- What it does: keeps water out of the battery bay on the underside of a robotic mower, which is hosed down from below (IPX6).
- It sits in a groove on the hatch. The groove is a rounded rectangle round the bay's centre. Its inner wall measures 123.2 × 81.2 mm and its outer wall 130.8 × 88.8 mm at the floor, with an outer corner radius of about 12 mm. It is 2.5 mm deep.
- The groove's walls come to rest on the tub's flat underside.
- Four screws close the hatch, at (±46, -51) and (±46, 50) mm from the bay's centre. Between them the hatch can bow slightly.
- The hatch is opened for service, and the seal is used again.
- Yearly need: 20,000.

The seal must close under four screws, follow a slightly bowed hatch and recover after it is opened. Solid rubber would push too hard for that, so I use closed-cell foam, which takes up no water even where its skin is damaged.

It is compression moulded as a closed ring, with no joint to leak. The mould also gives the exact height. Cut from sheet, 87 % of each blank would fall out of the middle.

The section is 3.6 mm wide and 3.7 mm high. In the 3.8 mm groove it has 0.1 mm on each side, so it drops in without stretching. The groove's walls stop on the tub at 2.5 mm, so the squeeze is 32 % however hard the screws are driven. The outside is 130.6 × 88.6 mm, with 12.3 mm corners that follow the groove.

CAD program (build123d, mm):

```python
"""Hatch seal. The bay's centre lies at (0, 64), and z = 0 is the groove's floor."""

import math
from build123d import *

DRAFT = 1
BATTERY = (118, 76, 68)
BATTERY_Y = 64
HATCH_SEAL = (3.6, 3.7)  # width and free height


def lean(length, degrees=DRAFT):
    return abs(length) * math.tan(math.radians(degrees))


def oblong(x, y, length, width, r):
    return [(x + i * length / 2, y + j * width / 2, r) for i, j in ((-1, -1), (1, -1), (1, 1), (-1, 1))]


def inset(corners, by, same_radii=False):
    """An anticlockwise outline moved inward, by one distance or by one for each side."""
    n = len(corners)
    by = by if isinstance(by, list) else [by] * n
    ways = [Vector(corners[(k + 1) % n][0] - p[0], corners[(k + 1) % n][1] - p[1]).normalized() for k, p in enumerate(corners)]
    moved = []
    for k, (x, y, r) in enumerate(corners):
        a, b = ways[k - 1], ways[k]
        turn = a.cross(b).Z
        shift = (b * by[k - 1] - a * by[k]) / turn
        if r and not same_radii:
            r = max(r - math.copysign(1, turn) * (by[k - 1] + by[k]) / 2, 0.5)
        moved.append((x + shift.X, y + shift.Y, r))
    return moved


def outline(corners, z=0):
    """A closed wire of lines and corner arcs."""
    points, bends = [Vector(x, y, z) for x, y, _ in corners], []
    for k, p in enumerate(points):
        a, b, r = (points[k - 1] - p).normalized(), (points[(k + 1) % len(points)] - p).normalized(), corners[k][2]
        half = math.radians(a.get_angle(b)) / 2
        bends.append((p + a * (r / math.tan(half)), p + (a + b).normalized() * (r / math.sin(half) - r), p + b * (r / math.tan(half))) if r else (p,))
    edges = []
    for k, bend in enumerate(bends):
        if len(bend) == 3:
            edges.append(Edge.make_three_point_arc(*bend))
        edges.append(Edge.make_line(bend[-1], bends[(k + 1) % len(bends)][0]))
    return Wire(edges)


def tiers(*rows, ruled=True):
    """A loft through level outlines (z, corners)."""
    return Solid.make_loft([outline(corners, z) for z, corners in rows], ruled)


def prism(corners, z0, z1, draft=0):
    """The outline holds at z0 and leans in toward z1."""
    if draft:
        return tiers((z0, corners), (z1, inset(corners, math.copysign(lean(z1 - z0, abs(draft)), draft))))
    return Solid.extrude(Face(outline(corners, z0)), (0, 0, z1 - z0))


def frame(corners, width, z0, z1):
    return prism(corners, z0, z1).cut(prism(inset(corners, width), z0 - 1, z1 + 1))


def battery_opening(play=0.75):
    return oblong(0, BATTERY_Y, BATTERY[0] + 2 * play, BATTERY[1] + 2 * play, 6 + play)


with BuildPart() as seal:
    add(frame(battery_opening(6.3), HATCH_SEAL[0], 0, HATCH_SEAL[1]))

result = seal.part
```
